- Closes the bore behind a ball bearing in a robot's wrist, keeps the gear oil in and holds the bearing's outer ring.
- The housing is cast aluminium A356. Its seat is 64 mm across and 7 mm deep, in a boss of about 84 mm.
- At the seat's floor the bearing, 20 × 42 × 12 mm, lies flush. Its outer ring begins at 36 mm diameter; the inner ring and the shaft's end, also flush, turn at up to 3,270 rpm.
- Gear thrust toward the cap: about 330 N at peak torque.
- The cap goes in last, from outside, and nothing may stand out of the boss.
- Warm oil inside, coolant outside, visible on the finished robot.
- 600 a year.

A plain disc can do all of this if it is pressed in: no screws, no separate seal, nothing above the boss. It is 7 mm thick, flush with the housing.

I turn it to 64.06 mm for a 64 mm seat. The 0.06 mm of interference presses with about 14 MPa, so friction holds roughly 0.12 × 14 × π × 64 × 5.5 = 1.9 kN against 330 N of thrust.

The material follows from that fit. A steel cap would lose 0.036 mm of its grip when the housing warms by 60 K. 6061-T6 grows almost as the A356 does, and it needs no paint.

The inner face bears on the bearing's outer ring. A recess of 36 mm, 1.5 mm deep, keeps it off the inner ring and the shaft. Chamfers on the edge lead it into the seat.

CAD program (OpenSCAD, mm):

```openscad
// Bearing cap, about the z axis. Heights count from the wrist's centre line: the inner face, on the seat's floor, is at z = 70, and the outer face at z = 77.

$fn = 96;

TIGHT = 0.06;
CAP_D = 64;
CAP_Y = 77;
CAP_SEAT_Y = CAP_Y - 7;

edge = 0.5;  // chamfer of the outer edges and the recess's mouth
recess_d = 36;
recess_depth = 1.5;

r = (CAP_D + TIGHT) / 2;
ri = recess_d / 2;

// Corners (radius, z)
rotate_extrude()
    polygon([
        [0, CAP_SEAT_Y + recess_depth],
        [ri, CAP_SEAT_Y + recess_depth],
        [ri, CAP_SEAT_Y + edge],
        [ri + edge, CAP_SEAT_Y],
        [r - edge, CAP_SEAT_Y],
        [r, CAP_SEAT_Y + edge],
        [r, CAP_Y - edge],
        [r - edge, CAP_Y],
        [0, CAP_Y]
    ]);
```
